A rubber gripper head hangs on a sliding hollow stem that also carries its vacuum. Design the stem. Heights are above the metal seat in the head.

- Head: G1/8 thread, 15 mm deep below the seat, tightened by spanner to 3 N m. A rubber lip of 12 mm bore, from 2 to 5 mm, must seal on the stem.
- Guide: two fixed bushes, 8 mm bore, 20 mm long together. Their lower end is at 38 mm extended and must stop at 23 mm.
- Spring: 10.4 mm inside, standing at 16 mm.
- Snap ring: 7.6 mm bore fitted, 0.8 mm thick, underside at 59.2 mm, load 27 N.
- Hose fitting: M5 stud reaching 7 mm into the top face, which is at 61 mm.
- Air way: at least 2.5 mm.
- Side knock: 150 N, 55 mm below the seat, with no lasting bend.
- Quantity: 3,000 a year.

The knock decides the material. At the guide's mouth it bends the stem with 150 × (55 + 38) = 14 N m. A 7.95 mm shank with a 3.5 mm bore has a modulus of 47.5 mm³, giving 294 MPa, or 310 at the middle of the lower bush. Cold-drawn 11SMnPb30 yields at about 410; brass would be at its limit.

I turn it from 16 mm hexagon bar, keep 8 mm of the hexagon for the spanner, and nickel plate it. At 75 mm long it is drilled from both ends: 4.2 mm for 36 mm from the foot, then 3.5 mm.

A 13.5 mm spigot seats on the metal and stretches the rubber lip by 12.5%. Above the hexagon a collar, 9.8 mm across and 7 mm high, centres the spring and meets the bush at 23 mm.

The ring's groove is only 0.175 mm deep, which leaves 1.3 mm of wall outside the M5 thread. Under 27 N its edge bears about 6 MPa.

The model, in OpenSCAD:

```openscad
// Rod. Z is 0 at the head's lower end, 55 mm below the metal seat.

$fn = 96;
eps = 0.01;

INSERT_TOP = 55;  // the rod's seat, a little way down the port
// ISO 228 G1/8
PORT_THREAD = 9.728;
PORT_PITCH = 0.907;
PORT_L = 14;
PORT_RELIEF_D = 8.3;
RELIEF_W = 2;
NECK_D = 12;
// seats on the insert, seals in the port's rubber lip, and shows as a collar above it
SPIGOT_D = 13.5;
SPIGOT_H = 6;
HEX_AF = 16;
HEX_H = 8;
HEX_Z = 63;
// centres the spring and ends the stroke
SEAT_D = 9.8;
SEAT_H = 7;
GUIDE_D = 8;
GUIDE_PLAY = 0.05;
AIR_D = 3.5;
FOOT_BORE_L = 36;
BARB_THREAD = 5;
TAP_DRILL_D = 4.2;
TAP_DRILL_L = 12;
TAP_L = 9;
CHAMFER = 0.5;
EDGE = 0.3;
RING_BORE = 7.6;
RING_W = 1;
GROOVE_W = 0.9;
GROOVE_RIM = 1;
STROKE = 15;
SLEEVE_L = 23;
STEEP_CONE = 30;
ROD_D = GUIDE_D - GUIDE_PLAY;
ROD_FOOT = INSERT_TOP - PORT_L;
SPIGOT_TOP = INSERT_TOP + SPIGOT_H;
SPRING_Z = HEX_Z + HEX_H;
SLEEVE_Z = SPRING_Z + SEAT_H + STROKE;
ROD_TOP = SLEEVE_Z + SLEEVE_L;
GROOVE_TOP = ROD_TOP - GROOVE_RIM;

function corner_r(across_flats) = across_flats / 2 / cos(30);

// Half section of a hexagon's rim, upward, with its corners turned off.
function hex_rim(across_flats, z0, z1, cone) =
    let (
        face = across_flats / 2 - 0.2,
        tip = corner_r(across_flats) + 0.1,
        rise = (tip - face) * tan(cone)
    )
    [[face, z0], [tip, z0 + rise], [tip, z1 - rise], [face, z1]];

module hex_bar(across_flats) {
    cylinder(r = corner_r(across_flats), h = 2 * ROD_TOP, $fn = 6);
}

// Half section from the threaded end up to the hexagon.
function rod_foot() =
    let (thread = PORT_THREAD / 2, neck = NECK_D / 2, spigot = SPIGOT_D / 2)
    [
        [thread - PORT_PITCH, ROD_FOOT],
        [thread, ROD_FOOT + PORT_PITCH],
        [thread, INSERT_TOP - RELIEF_W],
        [PORT_RELIEF_D / 2, INSERT_TOP - RELIEF_W],
        [PORT_RELIEF_D / 2, INSERT_TOP],
        [spigot - EDGE, INSERT_TOP],
        [spigot, INSERT_TOP + 2 * CHAMFER],
        [spigot, SPIGOT_TOP],
        [neck, SPIGOT_TOP],
        [neck, HEX_Z]
    ];

// Half section from the hexagon up to the barb's end.
function rod_shank() =
    let (seat = SEAT_D / 2, rod = ROD_D / 2, stop = SPRING_Z + SEAT_H)
    [
        [seat, SPRING_Z],
        [seat, stop - EDGE],
        [seat - EDGE, stop],
        [rod, stop],
        [rod, ROD_TOP - EDGE],
        [rod - EDGE / 2, ROD_TOP]
    ];

// Air way, with the M5 thread for the barb at its top
module air_way() {
    wide = TAP_DRILL_D / 2;
    narrow = AIR_D / 2;
    point = (wide - narrow) / tan(59);
    rotate_extrude()
        polygon([
            [0, ROD_FOOT - eps],
            [wide + EDGE, ROD_FOOT - eps],
            [wide + EDGE, ROD_FOOT],
            [wide, ROD_FOOT + EDGE / tan(30)],
            [wide, ROD_FOOT + FOOT_BORE_L],
            [narrow, ROD_FOOT + FOOT_BORE_L + point],
            [narrow, ROD_TOP - TAP_DRILL_L - point],
            [wide, ROD_TOP - TAP_DRILL_L],
            [wide, ROD_TOP - TAP_L],
            [BARB_THREAD / 2, ROD_TOP - TAP_L],
            [BARB_THREAD / 2, ROD_TOP + eps],
            [0, ROD_TOP + eps]
        ]);
}

// Groove for the snap ring SW 8
module ring_groove() {
    rotate_extrude()
        translate([RING_BORE / 2, GROOVE_TOP - GROOVE_W])
            square([RING_W, GROOVE_W]);
}

difference() {
    intersection() {
        rotate_extrude()
            polygon(concat(
                [[0, ROD_FOOT]],
                rod_foot(),
                hex_rim(HEX_AF, HEX_Z, SPRING_Z, STEEP_CONE),
                rod_shank(),
                [[0, ROD_TOP]]
            ));
        hex_bar(HEX_AF);
    }
    air_way();
    ring_groove();
}
```
